A survey boat's electronics sit in an open-topped metal box under the hatchway, 168 mm long and 268 mm wide, and need covering against drips and dropped tools; 100 boats a year. The box's two 168 mm walls end in outward lips, 18 mm wide, with M4 threads at x ±60, y ±145 mm from its centre. Batteries of 2.6 kg are carried across just above and may be set down on it, and a technician takes it off with one hand.

The hull keeps the water out, so this only has to shed drips and take a battery's weight. A flat sheet does that with no bends and no gasket.

It is laser-cut from 2 mm 5052 aluminium and anodised. Taken as a strip 172 mm wide between the lips, with a battery's 26 N in the middle, it sags about 1.3 mm; the box's end walls lie close beneath and reduce that. At 1.5 mm the same strip would sag just over 3 mm.

The plan is 172 x 304 mm: 2 mm past each end wall, so drips fall outside, and flush with the lips at the sides, so no edge catches a lead. Four 4.5 mm holes meet the M4 threads with play for bending tolerance. Corners are rounded to 6 mm for the hands that reach past it.

CAD program (OpenSCAD, mm):

```openscad
// Box lid.

$fn = 96;

eps = 0.01;
sides = [-1, 1];  // starboard, port
clear_4 = 4.5;

sheet = 2;
box_long = 168;
box_wide = 268;
box_lip = 18;
corner_r = 6;
lid_screws = corners_of(60, box_wide / 2 + 11);

function corners_of(x, y) = [for (a = sides, b = sides) [a * x, b * y]];

module lid_outline() {
    difference() {
        offset(r = corner_r)
            square([box_long + 2 * sheet - 2 * corner_r,
                    box_wide + 2 * box_lip - 2 * corner_r], center = true);
        for (p = lid_screws)
            translate(p) circle(d = clear_4);
    }
}

linear_extrude(sheet) lid_outline();
```
